Water and spray mist must stay out of a drone's controller housing, and this piece seals the joint under its flat lid. The housing's rim is a circle of 46 mm radius with a shoulder 62 mm wide that runs back to 48 mm from the centre. Its room has a radius of 43.5 mm, with screw bosses of 5 mm radius on a 41 mm radius at ±30° and ±90°; two more screws stand 42.5 mm back and 25 mm to each side. Round all six M3 screws, pads of 5.6 mm diameter hold lid and rim 0.8 mm apart. The lid comes off for service, and the joint sees 0 to 40 °C outside plus the controller's warmth. 800 are needed a year.

The gap is fixed at 0.8 mm by metal pads, so the sheet's thickness alone sets the squeeze. I take 1 mm EPDM: it is pressed by a fifth, whoever tightens the screws. The sheet must be ordered to ±0.1 mm, which keeps the squeeze between 11 and 27 %. Common sheet may be 0.2 mm thin, and at 0.8 mm it would not be pressed at all. EPDM stands weather, water and fertiliser, and it comes loose again when the lid is opened.

A laser cuts it from sheet, so no tool is needed. The outline follows the rim and the inside follows the room, which makes the band 2.5 mm wide along the round wall.

The screw holes are 6.6 mm, which leaves 0.5 mm round each pad. Rubber keeps its volume, so pressed from 1 to 0.8 mm it spreads by a quarter, and the 1.7 to 2.7 mm beside a hole grows by about 0.21 to 0.34 mm at each edge. Holes of 5.8 mm would clear the pads by only 0.1 mm, and the 2.1 mm beside them at the bosses would grow by about 0.26 mm at each edge. It could then get caught on top of the pads and hold the lid off them. At the four bosses 1.7 mm of rubber remains both inside and outside the hole. That is the narrowest place, and the seal runs unbroken past every screw.

The part in FreeCAD (millimetres):

```python
"""Lid gasket."""

import math
import FreeCAD as App
import Part
from FreeCAD import Vector

CLAMP_TO = -48
WING_Y = 31
POD_R = 46
CAVITY_R = 43.5
LID_SCREW_R = 41
LID_SCREW_ANGLES = (-90, -30, 30, 90)
LID_REAR_SCREW = (-42.5, 25)
LID_BOSS_R = 5
LID_GASKET_T = 1
LID_PAD_D = 5.6
BOTH = (1, -1)


def polar(radius, angle):
    return Vector(radius * math.cos(math.radians(angle)), radius * math.sin(math.radians(angle)), 0)


LID_BOSSES = [polar(LID_SCREW_R, angle) for angle in LID_SCREW_ANGLES]
LID_SCREWS = LID_BOSSES + [Vector(LID_REAR_SCREW[0], side * LID_REAR_SCREW[1], 0) for side in BOTH]


def line(start, end):
    return Part.LineSegment(start, end).toShape()


def arc(start, middle, end):
    return Part.Arc(start, middle, end).toShape()


def corner_arc(center, radius, start, end):
    """The short arc about center from start to end."""
    toward = (start - center) + (end - center)
    return arc(start, center + toward * (radius / toward.Length), end)


def pod_plan():
    """The rim's outline: the round body with the shoulder behind, toward -x."""
    r = 9
    y = WING_Y + r
    x = -math.sqrt((POD_R + r) ** 2 - y ** 2)
    left, right = [
        (
            Vector(x, side * y, 0),
            Vector(CLAMP_TO, side * WING_Y, 0),
            Vector(x, side * WING_Y, 0),
            Vector(x, side * y, 0) * (POD_R / (POD_R + r)),
        )
        for side in BOTH
    ]
    center_l, corner_l, wing_l, body_l = left
    center_r, corner_r, wing_r, body_r = right
    return Part.Face(Part.Wire([
        line(corner_r, wing_r),
        corner_arc(center_r, r, wing_r, body_r),
        arc(body_r, Vector(POD_R, 0, 0), body_l),
        corner_arc(center_l, r, body_l, wing_l),
        line(wing_l, corner_l),
        line(corner_l, corner_r),
    ]))


def cavity_plan():
    """The controller's room, between the bosses of the lid's screws."""
    r = 5.5
    center_r = CAVITY_R - r
    reach = LID_BOSS_R + r
    # angle at the pod's axis between a boss and the rounded corners beside it
    spread = math.degrees(math.acos(
        (center_r ** 2 + LID_SCREW_R ** 2 - reach ** 2) / (2 * center_r * LID_SCREW_R)
    ))
    edges = []
    following = LID_SCREW_ANGLES[1:] + (LID_SCREW_ANGLES[0] + 360,)
    for boss, angle, next_angle in zip(LID_BOSSES, LID_SCREW_ANGLES, following):
        before = polar(center_r, angle - spread)
        after = polar(center_r, angle + spread)
        boss_start = boss + (before - boss) * (LID_BOSS_R / reach)
        boss_end = boss + (after - boss) * (LID_BOSS_R / reach)
        wall_start = polar(CAVITY_R, angle + spread)
        edges += [
            corner_arc(before, r, polar(CAVITY_R, angle - spread), boss_start),
            arc(boss_start, polar(LID_SCREW_R - LID_BOSS_R, angle), boss_end),
            corner_arc(after, r, boss_end, wall_start),
            arc(wall_start, polar(CAVITY_R, (angle + next_angle) / 2), polar(CAVITY_R, next_angle - spread)),
        ]
    return Part.Face(Part.Wire(edges))


up = Vector(0, 0, LID_GASKET_T)
gasket = pod_plan().extrude(up).cut(cavity_plan().extrude(up))
for screw in LID_SCREWS:
    # the pressed rubber spreads toward the pads
    gasket = gasket.cut(Part.makeCylinder(LID_PAD_D / 2 + 0.5, LID_GASKET_T, screw))

result = gasket
Part.show(result)
```
